The inner half of a toy rover's right gearbox closes it, carries drive motor and inner bushes, and props the roof flange, y 35.5 at x 24, against 100 N; 30,000 a year. With x forward and y up from the centre pin and z outward from the joint, 2 mm pins (length ±0.5) reach in to z 2 at x 0, ±14.5 and ±34.5 and to −0.9 at (0, 13) and (−12.6, 16.4), where hubs begin at z 5 (centre), 7.5 (idlers) and 1 (upper pair), and 8 mm bushes, 4 long, end at (±56.5, 0, 0). The motor, 24.2 high, 18.3 wide and 26.9 long with a 6.1 boss, faces z −2 at (−22.7, 20), under a strap with screws 12.8 either side; the outer half, whose rim runs 15.1 mm round the line between the axles, with a hump from x −29.3 to 13 up to y 27.7, offers 2.88 mm slots at (±44.5, −11.8) and screw holes at (±44.5, 11.8) and (±24.5, −11.8), and tub screws rise at (±34.5, −20, −2.7).

Seven pins, two axles and two locating points must meet at once, and two long mouldings never shrink quite alike. Only the centre pin therefore gets a round hole. The other six end in slots, 2.02 by 2.42 mm, that point at it. All the seats run 0.7 mm past the pins' nominal ends to absorb their length tolerance.

Two dowels, 8 mm long, find the outer half first; the idlers' pins overlap their bosses by only 5.3 mm.

The piece is an ABS injection moulding built on a 2 mm plate. A 12 mm sleeve holds the motor, whose flats stop it turning. The strap's posts end 0.05 mm short of the motor's rear, so the strap clamps it.

An apron below spreads the two feet's load into the plate. The pillar under the roof is 8 mm wide and ribbed: 100 N on 23 mm² is about 4 N/mm². It stops 0.1 mm below the flange, so it carries only when the roof is pressed.

The part in CadQuery (millimetres):

```python
"""Gear cover right. x forward, y up from the ground, z outward from the rover's middle: the centre pin is at (0, 38.5) and the joint at z 35.2."""

import math
import cadquery as cq

TYRE_D = 77
WHEELBASE = 113
AXLE_X, AXLE_Z = WHEELBASE / 2, TYRE_D / 2
FINE_DRAFT = 0.6
COVE = 0.8
PILOT = 2.1
CLEAR = 2.9
BOSS = 5.4
TAB_Z = 76
TAB_T = 2
ROOF_PROP = 24
ROOF_PROP_SIZE = (8, 1.4, 28)
ROOF_PLAY = 0.1
MODULE = 0.5
PINION = 10
FIRST = (33, 12)
SECOND = (40, 12)
CENTRE = (40, 18)
IDLER = 40
FIRST_WAY = 165
MOTOR_WAY = 160
COVER_Z = 33.2
CASE_Z = 35.2
CASE_WALL = 1.6
CHAMBER_R, HUMP, HUMP_R = 13.3, (-27.5, 11.2, 36, 64.4), 8
INNER_ROW = 36.2
MIDDLE_ROW = 40.2
OUTER_ROW = 44.2
FACE = 3.5
WIDE_FACE = 4.5
END_PLAY = 0.2
PIN_D = 2
PIN_L = 14
PIN_BOSS = 4.4
PIN_SEAT = 3.8
HUB_SUNK = 1.5
DOWEL_D = 2.8
DOWEL_L = 8
PIN_ROOM, DEEP_SEAT = 0.7, 4.4  # beyond each pin's end in the cover, for ISO 2338 pins of 14 +-0.5; the two upper pins sit deeper in the case, as the cover is thin there
SLOT_PLAY = 0.2  # each way along the slots that take the pins' ends and the dowels
CASE_SCREWS, CASE_DOWELS, CASE_FEET = [(44.5, 11.8), (-44.5, 11.8), (24.5, -11.8), (-24.5, -11.8)], [(44.5, -11.8), (-44.5, -11.8)], (34.5, -34.5)
PAD_Z, FOOT_TOP, APRON = 18.5, 27, (19, 48)  # the apron spreads the feet's load into the cover: lower edge, half length
BUSH_D = 8
BUSH_L = 4
BUSH_BOSS = 11.2
MOTOR_D = 24.2
MOTOR_FLATS = 18.3
MOTOR_L = 26.9
MOTOR_BOSS = 6.1
SLEEVE_L = 12
SLEEVE_WALL = 1.4
STRAP_SPAN = 12.8


def slope(angle):
    return math.tan(math.radians(angle))


def polar(start, reach, angle):
    return start[0] + reach * math.cos(math.radians(angle)), start[1] + reach * math.sin(math.radians(angle))


def span(a, b, module=MODULE):
    return module * (a + b) / 2


CENTRE_AT = (0, AXLE_Z)
SECOND_AT = polar(CENTRE_AT, span(CENTRE[0], SECOND[1]), 90)
FIRST_AT = polar(SECOND_AT, span(SECOND[0], FIRST[1]), FIRST_WAY)
MOTOR_AT = polar(FIRST_AT, span(FIRST[0], PINION), MOTOR_WAY)
NEAR_IDLER = span(CENTRE[1], IDLER)
FAR_IDLER = NEAR_IDLER + span(IDLER, IDLER)
IDLERS_AT = [(x, AXLE_Z) for x in (-FAR_IDLER, -NEAR_IDLER, NEAR_IDLER, FAR_IDLER)]
AXLES_AT = [(-AXLE_X, AXLE_Z), (AXLE_X, AXLE_Z)]
NEAR_BOSS, FAR_BOSS = MIDDLE_ROW + FACE + END_PLAY, OUTER_ROW + WIDE_FACE - HUB_SUNK + END_PLAY  # the case's thrust faces
PIN_ROWS = [([FIRST_AT, SECOND_AT], NEAR_BOSS, DEEP_SEAT), ([CENTRE_AT, *IDLERS_AT], FAR_BOSS, PIN_SEAT)]
PINS = [(at, boss + seat - PIN_L) for spots, boss, seat in PIN_ROWS for at in spots]  # each with its inner end
CASE_SCREWS_AT, CASE_DOWELS_AT = ([(x, AXLE_Z + v) for x, v in spots] for spots in (CASE_SCREWS, CASE_DOWELS))
STRAP_AT = [(MOTOR_AT[0] + s * STRAP_SPAN, MOTOR_AT[1]) for s in (-1, 1)]
FOOT_Y = CASE_Z - BOSS / 2


def posts(spots, d, root, tip, draft=FINE_DRAFT):
    """Bosses or cored holes along z: d across at the tip, wider by their draft at the root."""
    high = abs(tip - root)
    way = cq.Vector(0, 0, 1 if tip > root else -1)
    solids = []
    for x, y in spots:
        if draft:
            solids.append(cq.Solid.makeCone(d / 2 + high * slope(draft), d / 2, high, cq.Vector(x, y, root), way))
        else:
            solids.append(cq.Solid.makeCylinder(d / 2, high, cq.Vector(x, y, root), way))
    return cq.Workplane(obj=cq.Compound.makeCompound(solids))


def holes(spots, d, start, end):
    return posts(spots, d, start, end, 0)


def pilots(spots, d, mouth, floor):
    """Holes for thread-forming screws, d across at the mouth and drafted."""
    return posts(spots, d - 2 * abs(floor - mouth) * slope(FINE_DRAFT), mouth, floor)


def round_roots(part, spots, reach, z, radius=COVE):
    """Rounds the edges at height z that are centred within reach of the spots."""
    def at_root(edge):
        mid = edge.Center()
        level = all(abs(edge.positionAt(t).z - z) < 0.01 for t in (0, 0.5, 1))
        return level and any(math.hypot(mid.x - x, mid.y - y) < reach for x, y in spots)

    return part.edges().filter(at_root).fillet(radius)


def block(x0, x1, y0, y1, root, tip, draft=FINE_DRAFT):
    """A rib, pad or pocket along z: the sizes hold at its tip, and it is wider by its draft at the root."""
    high = abs(tip - root)
    grow = high * slope(draft)
    solid = cq.Workplane("XY").rect(abs(x1 - x0) + 2 * grow, abs(y1 - y0) + 2 * grow).extrude(high, taper=draft)
    if tip < root:
        solid = solid.rotate((0, 0, 0), (1, 0, 0), 180)
    return solid.translate(((x0 + x1) / 2, (y0 + y1) / 2, root))


def slot(at, d, root, tip, draft=FINE_DRAFT):
    """A cored slot, d wide at the tip. It points at the centre gear's pin, so case and cover may shrink unequally and still close."""
    wide = d + 2 * abs(tip - root) * slope(draft)
    way = (at[0] - CENTRE_AT[0], at[1] - CENTRE_AT[1], 0)
    return (
        cq.Workplane(cq.Plane((*at, root), way, (0, 0, 1)))
        .slot2D(2 * SLOT_PLAY + wide, wide)
        .workplane(offset=tip - root)
        .slot2D(2 * SLOT_PLAY + d, d)
        .loft(ruled=True)
    )


def bush_seats(part, mouth, way):
    part = part.cut(holes(AXLES_AT, BUSH_D - 0.06, mouth, mouth + way * BUSH_L))
    return part.cut(posts(AXLES_AT, BUSH_D - 0.06, mouth, mouth + way * 1.1, 10))  # lead-in


def motor_body(grow, start, bend, end):
    """A round body with two flats, like the motor's can. Its wall runs straight from start to bend, then curves to end: each is (step out from the outline, z)."""
    mx, my = MOTOR_AT

    def profile(half, inner):
        return (
            cq.Workplane("XZ", origin=(mx, my, 0))
            .moveTo(inner, start[1])
            .lineTo(half + start[0], start[1])
            .lineTo(half + bend[0], bend[1])
            .tangentArcPoint((half + end[0], end[1]), relative=False)
            .lineTo(inner, end[1])
            .close()
        )

    can = profile(MOTOR_D / 2 + grow, 0).revolve(360, (0, 0, 0), (0, 1, 0))
    flat = profile(MOTOR_FLATS / 2 + grow, -MOTOR_D).extrude(MOTOR_D, both=True)
    return can.intersect(flat).intersect(flat.rotate((mx, my, 0), (mx, my, 1), 180))


def motor_sleeve():
    """The sleeve's outside, with a cove at its root."""
    a = math.radians(FINE_DRAFT)
    out = COVE / math.cos(a) - COVE * math.tan(a)
    return motor_body(
        SLEEVE_WALL + 0.3,
        (-SLEEVE_L * math.tan(a), COVER_Z - SLEEVE_L),
        (out - COVE * math.cos(a), COVER_Z - COVE + COVE * math.sin(a)),
        (out, COVER_Z),
    )


def motor_pocket():
    """The sleeve's bore, from its mouth; its corner is a little tighter than the can's edge."""
    a = math.radians(FINE_DRAFT)
    out = -(SLEEVE_L - COVE) * math.tan(a) - COVE / math.cos(a)
    return motor_body(
        0.2,
        (0, COVER_Z - SLEEVE_L),
        (out + COVE * math.cos(a), COVER_Z - COVE + COVE * math.sin(a)),
        (out, COVER_Z),
    )


def foot_pins(places, mid):
    """The holes for the screws that come up through the tub's floor."""
    top = cq.Workplane("XZ", origin=(0, FOOT_TOP - 1.4, 0))
    return top.pushPoints([(x, mid) for x in places]).circle(PILOT / 2).extrude(FOOT_TOP - PAD_Z)


def make_plate():
    grow = CASE_WALL + 0.15
    (mx, my), prop_top = MOTOR_AT, TAB_Z - TAB_T - ROOF_PLAY
    chamber = (
        cq.Workplane("XY", origin=(*CENTRE_AT, COVER_Z))
        .slot2D(WHEELBASE + 2 * (CHAMBER_R + grow), 2 * (CHAMBER_R + grow))
        .extrude(CASE_Z - COVER_Z)
    )
    hump = block(HUMP[0] - grow, HUMP[1] + grow, HUMP[2], HUMP[3] + grow, COVER_Z, CASE_Z, 0).edges("|Z").fillet(HUMP_R + grow)
    long, wide = 2 * (STRAP_SPAN + COVE) + BOSS + 0.8, MOTOR_D + 2 * (SLEEVE_WALL + COVE) + 0.8
    motor = block(mx - long / 2, mx + long / 2, my - wide / 2, my + wide / 2, COVER_Z, CASE_Z, 0).edges("|Z").fillet(6)
    apron = (
        cq.Workplane("XY", origin=(0, 0, COVER_Z))
        .polyline([(-APRON[1], FOOT_TOP), (-CASE_FEET[0] - 2, APRON[0]), (CASE_FEET[0] + 2, APRON[0]), (APRON[1], FOOT_TOP)])
        .close()
        .extrude(CASE_Z - COVER_Z)
    )
    prop_w = ROOF_PROP_SIZE[0]
    prop = block(ROOF_PROP - prop_w / 2, ROOF_PROP + prop_w / 2, AXLE_Z, prop_top, COVER_Z, CASE_Z, 0)
    return chamber.union(hump).union(motor).union(apron).union(prop)


def make_gear_cover_right():
    """Closes the case, holds the motor in a sleeve, and props the roof housing. Its long dowels find the case before any pin or axle meets it.
    Only the centre gear's pin ends in a round hole; the idlers' teeth push their pins against the flanks of their slots."""
    end = COVER_Z - MOTOR_L
    (_, rib, rib_edge), prop_top = ROOF_PROP_SIZE, TAB_Z - TAB_T - ROOF_PLAY
    cover = make_plate()
    cover = cover.union(block(ROOF_PROP - rib / 2, ROOF_PROP + rib / 2, AXLE_Z + 6, prop_top - 0.06, COVER_Z, rib_edge))
    rib_roots = cq.selectors.BoxSelector((ROOF_PROP - rib, AXLE_Z, COVER_Z - 0.1), (ROOF_PROP + rib, prop_top, COVER_Z + 0.1))
    cover = cover.edges("|Y").edges(rib_roots).fillet(COVE)
    cover = cover.union(posts([SECOND_AT], PIN_BOSS, COVER_Z, COVER_Z - 0.4))
    cover = cover.union(motor_sleeve())
    cover = cover.union(posts(STRAP_AT, BOSS - 0.2, COVER_Z, end + 0.05))
    cover = cover.cut(motor_pocket())
    cover = cover.cut(holes([MOTOR_AT], MOTOR_BOSS + 0.1, COVER_Z, CASE_Z))
    cover = cover.cut(pilots(STRAP_AT, PILOT, end, end + 8))
    cover = cover.cut(posts(STRAP_AT, 2.5, CASE_Z, end + 9.5))
    for (at, pin_end), row in zip(PINS, (INNER_ROW, INNER_ROW, MIDDLE_ROW, *[OUTER_ROW - HUB_SUNK] * len(IDLERS_AT))):
        cover = cover.union(posts([at], PIN_BOSS, CASE_Z, row - END_PLAY))
        for d, root, tip, draft in ((PIN_D + 0.02, row, pin_end - PIN_ROOM, FINE_DRAFT), (PIN_D + 0.04, row - END_PLAY, row - END_PLAY - 0.5, 45)):  # the pin's seat and its lead-in
            if at == CENTRE_AT:
                cover = cover.cut(posts([at], d, root, tip, draft))
            else:
                cover = cover.cut(slot(at, d, root, tip, draft))
    cover = cover.union(posts(CASE_DOWELS_AT, DOWEL_D - 2 * (DOWEL_L - 1) * slope(FINE_DRAFT), CASE_Z, CASE_Z + DOWEL_L - 1))
    cover = cover.union(posts(CASE_DOWELS_AT, DOWEL_D - 0.9, CASE_Z + DOWEL_L - 1, CASE_Z + DOWEL_L, 20))
    cover = cover.cut(holes(CASE_SCREWS_AT, CLEAR, COVER_Z, CASE_Z))
    cover = cover.union(posts(AXLES_AT, BUSH_BOSS - 0.1, COVER_Z, CASE_Z - BUSH_L - 1.2))
    cover = round_roots(cover, AXLES_AT, BUSH_BOSS / 2 + 1, COVER_Z)
    cover = bush_seats(cover, CASE_Z, -1)
    for x in CASE_FEET:
        cover = cover.union(block(x - BOSS / 2, x + BOSS / 2, PAD_Z + 0.06, FOOT_TOP, CASE_Z, CASE_Z - BOSS))
    return cover.cut(foot_pins(CASE_FEET, FOOT_Y))


result = make_gear_cover_right()
```
